The hollow fork of a pallet truck ends in a flat tip plate. Its underside needs a closed edge that finds its way into a pallet and shields a sensor. Lengths are from the fork's tip, heights from its top face.

- The tip plate is 8 mm thick. Its outline has corners 115 mm from the tip, where it is 170 mm wide, and at the tip, 76 mm apart. They are rounded with radii of 300 and 48 mm.
- The fork's 8 mm side walls end 190 mm from the tip. They are 60 mm deep and 170 mm apart outside.
- The sensor looks out along the centre line, 20 mm down. Its body is 16 mm wide and starts 10 mm from the tip.
- The top face rests 88 mm above the floor. At the foot of a ramp the fork tilts down by 5% about a point 605 mm from the tip.
- It takes knocks from pallets at 0.3 m/s, but no lifting load.
- Yearly need: 600.

Knocks and bending into shape matter here, not lifting strength, so the rim is 4 mm S235. It is one laser-cut strip, rolled round the outline of the tip plate and welded under it and to the side walls.

At the side walls it reaches as far down as they do, 60 mm. Kept at that depth to the tip, it would clear the floor by 28 mm, while the ramp dips the tip by 605 × 0.05 = 30 mm, and it would strike. The lower edge therefore rises to 32 mm below the top face, which leaves 26 mm at the ramp. The last 35 mm are level.

A 10 mm hole on the centre line lets the sensor look out. The rim stands 6 mm in front of the sensor's body and takes the knocks for it.

CAD program (build123d, mm):

```python
"""Fork tip rim.

x = 0 is the fork's heel and the tip lies at x = -1150; z = 0 is the top face.
"""

import math
from build123d import *

FORK_L = 1150
FORK_W = 170
FORK_H = 60
FORK_T = 8
TIP_X, TIP_H, TIP_FLAT, RIM_T = -960, 32, 35, 4
TIP_PLAN = [(TIP_X, FORK_W / 2), (-1035, FORK_W / 2, 300), (-FORK_L, 38, 48)]
TIP_EYE_Z = -20
PLANES = {"x": Plane.YZ, "y": Plane.XZ, "z": Plane.XY}
WAYS = {"x": Vector(1, 0, 0), "y": Vector(0, 1, 0), "z": Vector(0, 0, 1)}
CUT, FAR = Mode.SUBTRACT, 2500


def both(half):
    """A plan outline from its left half; a last point on the centre line stands once."""
    return [*half, *[(p[0], -p[1], *p[2:]) for p in reversed(half) if p[1]]]


def outline(points, axis="z", at=0):
    """A closed sketch square to an axis, through corners (u, v) or (u, v, radius)."""
    spots, turns = [Vector(*p[:2]) for p in points], []
    for k, (spot, point) in enumerate(zip(spots, points)):
        r = point[2] if len(point) > 2 else 0
        back, on = (spots[k - 1] - spot).normalized(), (spots[(k + 1) % len(spots)] - spot).normalized()
        half = math.radians(back.get_angle(on)) / 2
        reach = r / math.tan(half)
        turns.append((spot + back * reach, spot + (back + on).normalized() * (r / math.sin(half) - r), spot + on * reach) if r else (spot,))
    with BuildSketch(Plane(WAYS[axis] * at, PLANES[axis].x_dir, PLANES[axis].z_dir), mode=Mode.PRIVATE) as sketch:
        with BuildLine():
            for k, turn in enumerate(turns):
                if (turn[0] - turns[k - 1][-1]).length > 1e-6:
                    Line(turns[k - 1][-1], turn[0])
                if len(turn) == 3:
                    ThreePointArc(*turn)
        make_face()
    return sketch.sketch


def beside(path, gap):
    """The open path that runs a gap to the left of this one, with concentric corners."""
    spots = [Vector(*p[:2]) for p in path]
    ways = [(b - a).normalized() for a, b in zip(spots, spots[1:])]
    out = []
    for spot, point, a, b in zip(spots, path, [ways[0], *ways], [*ways, ways[-1]]):
        moved = spot + Vector(-a.Y - b.Y, a.X + b.X) * (gap / (1 + a.dot(b)))
        out.append((moved.X, moved.Y, *[r - gap * math.copysign(1, a.cross(b).Z) for r in point[2:]]))
    return out


def strip(path, thickness):
    """The section of a bent sheet that lies to the left of the path."""
    return [*path, *reversed(beside(path, thickness))]


def prism(axis, points, start, end, mode=Mode.ADD):
    extrude(outline(points, axis, start), amount=end - start, dir=WAYS[axis], mode=mode)


def bosses(axis, spots, d, start, end, mode=Mode.ADD):
    with Locations(Plane(WAYS[axis] * (start + end) / 2, PLANES[axis].x_dir, PLANES[axis].z_dir)):
        with Locations(*[tuple(spot) for spot in spots]):
            Cylinder(d / 2, abs(end - start), mode=mode)


def holes(axis, spots, d, start=-FAR, end=FAR):
    bosses(axis, spots, d, start, end, CUT)


with BuildPart() as rim:
    prism("z", strip(both(TIP_PLAN), RIM_T), -FORK_H, -FORK_T)
    prism("y", [(TIP_X, -FORK_H), (TIP_FLAT - FORK_L, -TIP_H), (-FORK_L - 5, -TIP_H), (-FORK_L - 5, -FORK_H)], -FORK_W, FORK_W, CUT)
    holes("x", [(0, TIP_EYE_Z)], 10)

result = rim.part
```
